On each side of a quadcopter the front and rear motors stand on separate arms, and their 130.4 mm propellers pass only 5.6 mm apart. A strut under the arm heads must keep that distance when a knock makes the arms slip at their roots. With the left front motor's axis as datum, x outward and y aft, the rear motor is at (3, 136). The strut may use two M2 screws of each motor, at (5.2, 3.0) and (−3.0, 5.2) in front and (9.0, 135.2) and (2.2, 130.0) behind; both arm heads have flat undersides at one height. At full thrust on one motor alone, its arm tip rises up to 0.8 mm above the other. The strut lies in the propellers' wash. The right side is a mirror image, and 3,000 are needed a year for both sides together.

Two screws at each end make the joint stiff in plan; with one, the strut could swivel and the arms could still slew. I mill it from 3 mm 7075-T6 plate as a narrow bar with a wide foot at each end, holed 2.2 mm for the screws.

The bar is 4.2 mm wide. Under each disc it covers about 4.2 × 54 = 227 mm² of 13,400 mm², or 1.7%, so it costs little thrust.

When one tip rises 0.8 mm, the bar bends like a beam fixed at both ends. Over a free span of about 114 mm the stress is 3 × 71,000 × 3 × 0.8 / 114² = 39 MPa, far below yield.

The part is flat and its holes go straight through, so turned over it fits the right side. Both faces therefore get the same 0.4 mm chamfer, and one piece serves both sides.

The part in OpenSCAD (millimetres):

```openscad
/*
Brace. Lies under the facing halves of two arm heads, on two screws of each motor; turned over, it fits the other side.

The part's origin is midway between the two motors' axes, on its lower face, with x outward and y aft; the front motor's axis is at (-1.5, -68).
The motors and arm roots below are entered from the craft's centre line, midway between front and rear motors.
*/

$fn = 96;

eps = 0.1;
M2_CLEAR = 2.2;
BRACE_T = 3;
EDGE = 0.4;
FRONT_MOTOR = [89.5, -68];
REAR_MOTOR = [92.5, 68];
FRONT_ROOT = [7, -46.3];
REAR_ROOT = [8.8, 3.2];
HEAD_TINE = [[14.9, 9.5, 1.2], [13.3, 11.8, 1.2]];
MOTOR_CIRCLE = 12;
BRACE_W = 4.2;
BRACE_BLEND = 1.7;
BRACE_FLANK = [2.9, 7.6, 5];
BRACE_THROAT = 11;
BRACE_HEEL = [[-8.3, 1, 2.5], [8.8, 1, 1.5]];

middle = (REAR_MOTOR + FRONT_MOTOR) / 2;

function xy(c) = [c[0], c[1]];
function unit(v) = v / norm(v);
function normal(a) = [-sin(a), cos(a)];
function heading(motor, root) = atan2(motor[1] - root[1], motor[0] - root[0]);

// The arc at one corner of a counterclockwise outline, moved inward by inset.
function bend(before, corner, after, radius, inset) =
    let (
        u = unit(corner - before),
        v = unit(after - corner),
        start = atan2(u[1], u[0]),
        turn = atan2(u[0] * v[1] - u[1] * v[0], u * v),
        side = sign(turn),
        centre = corner - u * radius * tan(abs(turn) / 2) + side * radius * normal(start),
        steps = max(2, ceil($fn * abs(turn) / 360))
    )
    [for (i = [0 : steps]) centre + (inset - side * radius) * normal(start + turn * i / steps)];

// A polygon with a radius of its own at each corner.
function rounded(corners, inset = 0) =
    let (n = len(corners))
    [for (k = [0 : n - 1])
        each bend(xy(corners[(k + n - 1) % n]), xy(corners[k]), xy(corners[(k + 1) % n]), corners[k][2], inset)];

// The brace's corners around one motor.
function end_corners(motor, root, other, way) =
    let (
        a = heading(motor, root),
        bar = way * (heading(other, motor) - a),
        outer = [(BRACE_FLANK[1] * cos(bar) + BRACE_W / 2) / sin(bar), BRACE_FLANK[1], BRACE_BLEND],
        inner = [(BRACE_THROAT * cos(bar) - BRACE_W / 2) / sin(bar), BRACE_THROAT, BRACE_BLEND],
        path = concat([inner], BRACE_HEEL, HEAD_TINE, [BRACE_FLANK, outer]),
        last = len(path) - 1
    )
    [for (i = [0 : last])
        let (
            c = path[way > 0 ? i : last - i],
            x = c[0],
            y = way * c[1],
            p = motor - middle + [x * cos(a) - y * sin(a), x * sin(a) + y * cos(a)]
        )
        [p[0], p[1], c[2]]];

// A plate with the outer edges of both faces chamfered.
module plate(corners, thickness, edge) {
    levels = [[0, edge], [edge, 0], [thickness - edge, 0], [thickness, edge]];
    n = len(rounded(corners));
    points = [for (level = levels) for (p = rounded(corners, level[1])) [p[0], p[1], level[0]]];
    sides = [for (l = [0 : 2]) for (i = [0 : n - 1])
        let (j = (i + 1) % n)
        [l * n + i, (l + 1) * n + i, (l + 1) * n + j, l * n + j]];
    bottom = [for (i = [0 : n - 1]) i];
    top = [for (i = [0 : n - 1]) 4 * n - 1 - i];
    polyhedron(points = points, faces = concat([bottom, top], sides), convexity = 6);
}

module motor_holes(motor, root, way) {
    translate(motor - middle)
        rotate(heading(motor, root))
            for (a = [45, 135])
                rotate(way * a)
                    translate([MOTOR_CIRCLE / 2, 0, -eps])
                        cylinder(d = M2_CLEAR, h = BRACE_T + 2 * eps);
}

module brace() {
    corners = concat(
        end_corners(FRONT_MOTOR, FRONT_ROOT, REAR_MOTOR, 1),
        end_corners(REAR_MOTOR, REAR_ROOT, FRONT_MOTOR, -1)
    );
    difference() {
        plate(corners, BRACE_T, EDGE);
        motor_holes(FRONT_MOTOR, FRONT_ROOT, 1);
        motor_holes(REAR_MOTOR, REAR_ROOT, -1);
    }
}

brace();
```
